Outer half of a toy robot's left shin and foot. Datum: the floor below the knee, on the split plane; x outward, y back, z up. Positions are (y, z).

- Thigh: 7.9 mm pin at (0, 82), in from a 17 mm disc at x 9.2.
- Levelling link: 4 mm thick, centred on x 0, on a 4 mm steel pin at (13, 82) that ends at x 7.2. 1.2 N m on the leg put 92 N in it, and 70 N fore and aft at the sole 440 N, shared by both halves.
- Motor's wires: two of 0.8 mm, through the knee at (-1.5, 84), one at x 0.5 and one at x -0.5.
- Gearbox: face at x 9.1; 3 mm pegs, 3 mm long, at (0, 24) and (2.7, 56).
- Idler axle: 2 mm, turning, at (-30, 7), ends at x 14. Its idlers are 14 mm across and reach x 9.2.
- Heel roller's pin: 2 mm, at (34.4, 4.15), ends at x 8. The roller is 7.5 mm across and 7 mm wide, centred on x 0.
- Sole plate: z 4.15 to 5.6.
- Toe cap: 2.4 mm pegs at (-10.5, 7) and (-26, 16.5).
- Inner half: 5 mm sockets for 2.6 mm screws at (-13.2, 65), (-35.5, 17.3) and (19.2, 50).

100,000 a year.

Nothing moves between shin and foot, so I make them one shell from toe to knee. A joint at the ankle would only add a seam and screws. It is injection moulded in ABS with 1.8 mm walls.

The link's pin and the thigh's are the loaded points. A 7 mm boss holds the link's from x 2.15 to 7.2, so this half's 220 N press on 4 x 5 mm, or 11 MPa. Beside it the thigh's pin turns in an 8.1 mm hole through the 1.8 mm wall, where the same force presses on 7.9 x 1.8 mm, or 15.5 MPa. ABS yields at about 40 MPa. A slot between the halves lets the link and the motor's wires through.

The gearbox hangs on two bosses with 3.15 mm holes, which fix the driven wheels' height above the floor. The idler axle runs in a 2.3 mm hole, and the roller's pin sits in one of 2.15 mm. Ribs above the sole plate hold it down.

Three bosses with spigots take the screws. The idlers' and roller's openings have sides that lean 3.5 degrees, where cavity and core shut.

CAD program (FreeCAD, mm):

```python
"""Lower leg outer left."""

import math
import FreeCAD as App
import Part
from FreeCAD import Vector

WALL = 1.8
DRAFT, RIB_DRAFT = 1.0, 0.7
SHUT_OFF = 3.5  # the sides of a notch in a rim lean so much, because the mould's halves shut on each other there
SEAM = 0.1  # each rim stands back from the split, so that the bosses seat first
SPIGOT = 0.8
LARGE = dict(pilot=2.0, boss=5.0)  # TAPPING 2.6x8
FLANK = App.Placement(Vector(), App.Rotation(Vector(1, 1, 1), 120))  # shells that part left from right: u = y, v = z, w = x
ALONG = App.Placement(Vector(), App.Rotation(Vector(1, 0, 1), 180))  # lofts from heel to toe: u = z, v forward, w = x


def sin(a):
    return math.sin(math.radians(a))


def cos(a):
    return math.cos(math.radians(a))


def tan(a):
    return math.tan(math.radians(a))


def both(half):
    """An outline that is symmetric about u = 0, from its right half."""
    return [*half, *((-c[0], *c[1:]) for c in reversed(half) if c[0])]


def oblong(u0, u1, v0, v1):
    return [(u0, v0), (u1, v0), (u1, v1), (u0, v1)]


def outline(plane, corners, inset=0.0, w=0.0):
    """A closed wire through corners (u, v, radius), moved in by inset, at height w."""
    p = [Vector(c[0], c[1], 0) for c in corners]
    way = math.copysign(1, sum(a.cross(b).z for a, b in zip(p, p[1:] + p[:1])))
    runs = []
    for a, b, c, corner in zip(p[-1:] + p, p, p[1:] + p[:1], corners):
        d1, d2 = (b - a).normalize(), (c - b).normalize()
        n1, n2 = (Vector(-d.y * way, d.x * way, 0) for d in (d1, d2))
        tip = b + (n1 + n2) * (inset / (1 + n1.dot(n2)))
        run = [tip]
        if len(corner) > 2:
            r = max(corner[2] - inset * math.copysign(1, d1.cross(d2).z * way), 0.15)
            half = math.acos(d1.dot(d2)) / 2
            run = [tip - d1 * (r * math.tan(half)), tip + (d2 - d1).normalize() * (r * (1 / math.cos(half) - 1)), tip + d2 * (r * math.tan(half))]
        runs.append([plane.multVec(Vector(q.x, q.y, w)) for q in run])
    edges = []
    for run, after in zip(runs, runs[1:] + runs[:1]):
        if len(run) > 1:
            edges.append(Part.Arc(*run).toShape())
        edges.append(Part.makeLine(run[-1], after[0]))
    return Part.Wire(edges)


def slab(plane, corners, levels):
    """An outline lofted through levels (w, inset): a drafted extrusion with chamfers."""
    return Part.makeLoft([outline(plane, corners, inset, w) for w, inset in levels], True, True)


def pad(plane, corners, w0, w1, inset=0.0, draft=DRAFT):
    """An extrusion that has its outline at w0 and narrows toward w1."""
    return slab(plane, corners, [(w0, inset), (w1, inset + abs(w1 - w0) * tan(draft))])


def rib(corners, tip, root):
    """An extrusion that has its outline at its tip and widens toward its root."""
    return pad(FLANK, corners, tip, root, draft=-RIB_DRAFT)


def trim(corners, inset=0.0, height=40, draft=DRAFT):
    """The drafted prism that gives a half shell its edge; it has its outline at the split."""
    return pad(FLANK, corners, -3, height, inset - 3 * tan(draft), draft)


def rounded(room, above=-100):
    """The room of a half shell, with a radius of half the wall wherever two of its walls meet."""
    room = room.Solids[0]
    edges = []
    for edge in room.Edges:
        at = edge.valueAt(edge.getParameterByLength(edge.Length / 2))
        if at.x > 0 and at.z > above:
            edges.append(edge)
    return room.makeFillet(WALL / 2, edges)


def post(at, d, tip, root, draft=RIB_DRAFT):
    """A round boss, pin or hole of diameter d at its tip that widens toward its root."""
    high = root - tip
    if draft:
        shape = Part.makeCone(d / 2, d / 2 + high * tan(draft), high)
    else:
        shape = Part.makeCylinder(d / 2, high)
    shape.Placement = FLANK * App.Placement(Vector(at[0], at[1], tip), App.Rotation())
    return shape


def bore(at, d, w0, w1):
    return post(at, d, w0, w1, 0)


def hole(at, d, mouth, floor):
    """A cored hole of diameter d at its mouth that narrows toward its floor."""
    return post(at, d, mouth, floor, -RIB_DRAFT)


def totals(steps):
    """The running totals of steps, from 0."""
    run = [0]
    for step in steps:
        run.append(run[-1] + step)
    return run


def flowing(rows, count):
    """Rows at even steps, on curves that pass through the given ones and never overshoot them."""
    steps = [math.hypot(b[0] - a[0], max(abs(q - p) for p, q in zip(a[1:4], b[1:4]))) for a, b in zip(rows, rows[1:])]
    rates = [[(q - p) / h for p, q in zip(a, b)] for a, b, h in zip(rows, rows[1:], steps)]
    slopes = [rates[0], *([2 * p * q / (p + q) if p * q > 0 else 0 for p, q in zip(a, b)] for a, b in zip(rates, rates[1:])), rates[-1]]
    run, out = totals(steps), []
    for i in range(count):
        s = run[-1] * i / (count - 1)
        k = min(sum(r <= s for r in run), len(steps)) - 1
        t, h = (s - run[k]) / steps[k], steps[k]
        out.append([(1 + 2 * t) * (1 - t) ** 2 * a + t * (1 - t) ** 2 * h * p + t * t * (3 - 2 * t) * b + t * t * (t - 1) * h * q
                    for a, b, p, q in zip(rows[k], rows[k + 1], slopes[k], slopes[k + 1])])
    return out


def shrunk(rows, inset):
    """The rows of the surface that lies inset inside the given one (outside, if negative)."""
    fine, out = flowing(rows, 240), []
    first, last, way, pick = fine[0][0], fine[-1][0], math.copysign(1, inset), min if inset > 0 else max
    for row in fine[::3] + fine[-1:]:
        v = row[0] + 0.97 * inset * (first + last - 2 * row[0]) / (last - first)
        near = [(r, way * math.sqrt(inset ** 2 - (r[0] - v) ** 2)) for r in fine if abs(r[0] - v) < abs(inset)] or [(row, inset)]
        u0, u1, high = -pick(-r[1] - k for r, k in near), pick(r[2] - k for r, k in near), pick(r[3] - k for r, k in near)
        if u1 - u0 > 1.6 and high > 0.8:
            out.append([v, u0, u1, high, row[4]])
    return out


def spline(points, start, end):
    """A cubic spline through points at the parameters 0, 1, 2 ..., with its derivatives at both ends."""
    count = len(points)
    weights = [(3, 7, 2), *[(1, 4, 1)] * (count - 4), (2, 7, 3)]
    steps = [(points[0] + start * (1 / 3), 0)]
    for (a, b, c), p in zip(weights, points[1:-1]):
        q, k = steps[-1]
        steps.append(((p * (a + b + c) - q * a) * (1 / (b - a * k)), c / (b - a * k)))
    poles = [points[-1], points[-1] - end * (1 / 3)]
    for q, k in reversed(steps[1:]):
        poles.append(q - poles[-1] * k)
    poles += [steps[0][0], points[0]]
    poles.reverse()
    curve = Part.BSplineCurve()
    curve.buildFromPolesMultsKnots(poles, [4, *[1] * (count - 2), 4], [float(k) for k in range(count)], False, 3)
    return curve.toShape()


def arch(v, u0, u1, high, n, base, slope):
    """Half a section: an arch of fullness n (2 is an ellipse) that leans in by slope."""
    middle, half, lean = (u0 + u1) / 2, (u1 - u0) / 2, min(slope * abs(high), 0.3 * (u1 - u0))
    turns = [k * 0.9 for k in range(201)]
    rise = [abs(sin(t)) ** (2 / n) if 0 < t < 180 else 0 for t in turns]
    fine = [Vector(middle + (half - lean * r) * math.copysign(abs(cos(t)) ** (2 / n), cos(t)), v, base + (high - base) * r) for t, r in zip(turns, rise)]
    run = totals((b - a).Length for a, b in zip(fine, fine[1:]))
    points = [fine[0]]
    for k in range(1, 12):
        s = run[-1] * k / 12
        i = sum(r <= s for r in run) - 1
        points.append(fine[i] + (fine[i + 1] - fine[i]) * ((s - run[i]) / (run[i + 1] - run[i])))
    points.append(fine[-1])
    start, end = (Vector(-lean, 0, way * high).normalize() * (run[-1] / 12) for way in (1, -1))
    return Part.Wire([spline(points, start, end), Part.makeLine(fine[-1], fine[0])])


def hull(plane, rows, inset=0.0, count=18):
    """A smooth half body through rows (v, u0, u1, height, fullness)."""
    rows = flowing(shrunk(rows, inset) if inset else rows, count)
    near = [(rows[max(k - 1, 0)], rows[min(k + 1, count - 1)]) for k in range(count)]
    steep = [min(math.hypot(1, max(abs(b[1] - a[1]), abs(b[2] - a[2])) / (b[0] - a[0])), 4) for a, b in near]
    sections = [arch(*row, -(1 + 0.2 * inset), tan(1.5) * k).transformed(plane.toMatrix()) for row, k in zip(rows, steep)]
    return Part.makeLoft(sections, True, False, False, 8)


def ceiling(room, at):
    """How far the room of a half shell reaches from the split at a place."""
    line = Part.makeLine(Vector(0, *at), Vector(40, *at))
    return max((vertex.X for vertex in line.common(room).Vertexes), default=0)


def bosses(spots, screw):
    """Screw bosses, for the room of the half that the screws bite into."""
    return [post(at, screw["boss"], -3, 40) for at in spots]


def spigots(spots, screw):
    return [post(at, screw["boss"] - 0.3, -SPIGOT, 0.5, 5) for at in spots]


def pilots(spots, screw, room, mouth=-SPIGOT):
    """Pilot holes, cored down to the wall."""
    return [hole(at, screw["pilot"] + 0.1, mouth - 1, min(ceiling(room, at), mouth + 10 * screw["pilot"])) for at in spots]


KNEE_Z = 82
LINK_Y = 13  # the levelling link lies this far behind hip and knee
SHAFT_D = 4
PIN_D = 2
KNEE_DISC_D = 17
KNEE_TONGUE_X = 9
KNEE_PIN_D = 8
LINK_THICK = 4
SHIN_ROWS = [(13, -18, 22, 17.5, 2.6), (27, -20.5, 24.5, 21.7, 2.6), (37, -21, 25.5, 25, 2.6), (43, -20.3, 25.5, 24.5, 2.6), (53, -18.3, 24.8, 19.5, 2.7),
             (63, -17.5, 23.6, 16.7, 2.9), (72.5, -19, 23.4, 18, 3.1), (76, -17.6, 22.6, 17, 3.1), (81, -14, 20.3, 14.4, 3.1)]
INSTEP_ROWS = [(v, 14 - top, top, half, n) for v, top, half, n in [
    (-38.6, 9.5, 3, 2.4), (-37, 16, 11, 2.6), (-34, 22.5, 16.8, 2.9), (-28, 28.5, 22, 3), (-22, 31, 24.6, 3), (-10, 33, 27.2, 2.6), (10, 36, 27.8, 2.3),
    (23, 35.8, 26.8, 2.3), (32, 30.3, 24, 2.4), (39, 25, 19.4, 2.4), (43, 19.5, 14.6, 2.4), (45.2, 14.5, 8.8, 2.3), (46, 10, 3, 2.2)]]
WELT_ROWS = [(-2, -47.4, 40, 29.8, 2.6), (8, -47.4, 40, 29.8, 2.6), (11, -46.8, 39.6, 29.5, 2.6), (15, -44, 37.5, 28.4, 2.6)]
SOLE_Z, WELT_Z, SHIN_TOP = 2, 11.5, 78.5
KNEE_TONGUE = [(-9, 71), (19.4, 71), (19.4, 88, 4), (-9, 89, 6)]
KNEE_SLOT = oblong(-6.6, 22, 83.9, 95)
ANKLE, ANKLE_D, ANKLE_X = (3, 28.5), 27, 29.3
SHIN_PANEL, SHIN_PANEL_DEPTH = [(-30, 61), (-17, 59.8), (-14.5, 57.2), (-12, 51), (-10, 42), (-13, 28), (-30, 28)], 0.5
INSTEP_BLOCK, INSTEP_BLOCK_X = [(-27.4, 25), (-25, 42.5, 1.5), (-21, 44), (-12, 44), (-12, 25)], 8.4
TOE_PEGS = [(-10.5, 7), (-26, 16.5)]
INSTEP_STRAP = [(-14, 14.4), (-27.8, 24.1), (-35.8, 36.1), (-30, 42), (-22.5, 30), (-18, 28.5), (-12, 18.5)]
BOOT_SCREWS = [(-13.2, 65), (-35.5, 17.3), (19.2, 50)]
SOLE_OPENING = both([(0, -18.6), (18.9, -17.4), (18.9, 27.4), (16.7, 30), (0, 31)])  # under the plate; its ends lean for the shut-off
SOLE_PLATE_Z = (4.15, 5.6)
IDLER_D = 14
IDLER_X = 9.2
IDLER_AXLE_LENGTH = 28
IDLER_AXLE = (-30, IDLER_D / 2)
HEEL_D, HEEL_WIDTH, HEEL_Y, HEEL_GAP = 7.5, 7, 34.4, 0.4  # a hard start rocks the foot 1.4 degrees, onto this roller, which then unloads the tyres
HEEL_AXLE = (HEEL_Y, HEEL_D / 2 + HEEL_GAP)
GEARBOX_X = (7.7, 9.1)
GEAR_PIN = 16
GEARBOX_PEGS = [(0, 24), (2.7, 56)]


def foot_form(inset):
    welt = hull(FLANK, WELT_ROWS, inset, count=8).common(pad(FLANK, oblong(-60, 60, SOLE_Z, WELT_Z), -0.4, 40, inset))
    if inset == WALL:  # the room inside
        welt = rounded(welt)
    instep = hull(ALONG, INSTEP_ROWS, inset, count=24).common(trim(oblong(-60, 60, SOLE_Z + 3.5, 50), inset))
    return welt.fuse(instep)


def boot_form(inset):
    """Shin, foot, ankle boss, instep block and knee tongue in one."""
    scoop = post((0, KNEE_Z), KNEE_DISC_D + 1 + 2 * inset, KNEE_TONGUE_X - 0.3 - inset, 30, DRAFT)
    shin = hull(FLANK, SHIN_ROWS, inset, count=22).common(trim(oblong(-40, 40, 17, SHIN_TOP), inset)).cut(scoop)
    if not inset:  # the arched panel in front
        panel = pad(FLANK, SHIN_PANEL, -3, 40, draft=-DRAFT)
        shin = shin.cut(panel.cut(hull(FLANK, SHIN_ROWS, SHIN_PANEL_DEPTH, count=22)))
    r, face = ANKLE_D / 2 - inset, ANKLE_X - inset
    dish = [(face, 0)] if inset else [(face, 6.5), (face - 0.6, 6), (face - 0.6, 0)]
    profile = [(8, 0), (8, r + 0.3), (face - 4.5 + inset / 2, r), (face, r - 4.3 + inset / 2, 1), *dish]  # (x, radius, corner radius)
    centre = Vector(0, *ANKLE)
    below = App.Placement(centre, App.Rotation(Vector(1, 0, 0), -90))
    ankle = Part.Face(outline(below, profile)).revolve(centre, Vector(1, 0, 0), 360)
    tongue = trim(KNEE_TONGUE, inset, KNEE_TONGUE_X - inset)
    if inset == WALL:  # the room inside
        shin = rounded(shin, KNEE_Z - KNEE_DISC_D)
        tongue = rounded(tongue)
        block = rounded(trim([corner[:2] for corner in INSTEP_BLOCK], inset + 0.1, INSTEP_BLOCK_X - inset))
    else:
        block = slab(FLANK, INSTEP_BLOCK, [(-3, 0), (INSTEP_BLOCK_X - 1.2, 0.3), (INSTEP_BLOCK_X, 1.4)])
    return foot_form(inset).multiFuse([shin, ankle, tongue, block])


def boot_ways():
    """Openings in the seam for the sole, the idlers, the heel roller, and link and wires."""
    y, half, heel = IDLER_AXLE[0], IDLER_D / 2 + 0.6, HEEL_D / 2 + 0.5
    notches = [(oblong(y - half, y + half, 0, 5.4), IDLER_X + 0.2),
               (oblong(HEEL_Y - heel - 2, HEEL_Y + heel, 0, HEEL_AXLE[1] + 2.7), HEEL_WIDTH / 2 + 0.2),
               (KNEE_SLOT, LINK_THICK / 2 + 0.6)]
    return [pad(App.Placement(), SOLE_OPENING, 0, SOLE_PLATE_Z[0] + 0.4, draft=0), *(trim(edge, 0, height, SHUT_OFF) for edge, height in notches)]


def boot_half(room, inside):
    """The skin less its room, with bosses and ribs standing in it, cut off at the seam."""
    strap = hull(ALONG, INSTEP_ROWS, -1.2, count=24).common(trim(INSTEP_STRAP))
    y, z = ANKLE[0] - ANKLE_D / 2, ANKLE[1]
    groove = pad(FLANK, [(y + 0.6, z), (y - 1, z + 1), (y - 1, z - 1)], 19.8, 30, draft=-0.5)
    y, z = IDLER_AXLE
    ribs = [*(post(at, 5.4, GEARBOX_X[1] + 0.05, 35) for at in GEARBOX_PEGS),
            rib(oblong(y - 2.3, y + 2.3, 2.5, z + 2.3), IDLER_X + 0.3, 30),
            post((LINK_Y, KNEE_Z), SHAFT_D + 3, LINK_THICK / 2 + 0.15, 14),
            rib(oblong(HEEL_Y - 2.2, HEEL_Y + 2.2, 2.5, HEEL_AXLE[1] + 2.4), HEEL_WIDTH / 2 + 0.3, 30),
            *(rib(oblong(a, b, SOLE_PLATE_Z[1] + 0.35, SOLE_PLATE_Z[1] + 1.5), x, 32)
              for a, b, x in ((-18.5, -14.5, 1), (30, 40, HEEL_WIDTH / 2 + 0.6)))]  # these hold the sole down
    holes = [*(hole(at, 3.15, GEARBOX_X[1], ceiling(room, at)) for at in GEARBOX_PEGS),
             hole(IDLER_AXLE, PIN_D + 0.3, IDLER_X, IDLER_AXLE_LENGTH / 2 + 4.5),
             hole(HEEL_AXLE, PIN_D + 0.15, HEEL_WIDTH / 2, GEAR_PIN / 2 + 0.2),
             hole((LINK_Y, KNEE_Z), SHAFT_D + 0.25, 0, KNEE_TONGUE_X - WALL),
             bore((0, KNEE_Z), KNEE_PIN_D + 0.1, 0, 13),
             *(bore(at, 2.5, 20, 35) for at in TOE_PEGS)]
    skin = boot_form(0).fuse(strap)
    shell = skin.cut(Part.makeBox(20 + SEAM, 300, 300, Vector(-20, -150, -150)))
    shell = shell.cut(room.cut(ribs + inside))
    return shell.cut([*boot_ways(), *holes, groove])


def make_lower_leg_outer_left():
    room = boot_form(WALL)
    part = boot_half(room, bosses(BOOT_SCREWS, LARGE))
    part = part.multiFuse(spigots(BOOT_SCREWS, LARGE))
    part = part.cut(pilots(BOOT_SCREWS, LARGE, room))
    return part.removeSplitter()


result = make_lower_leg_outer_left()
Part.show(result)
```
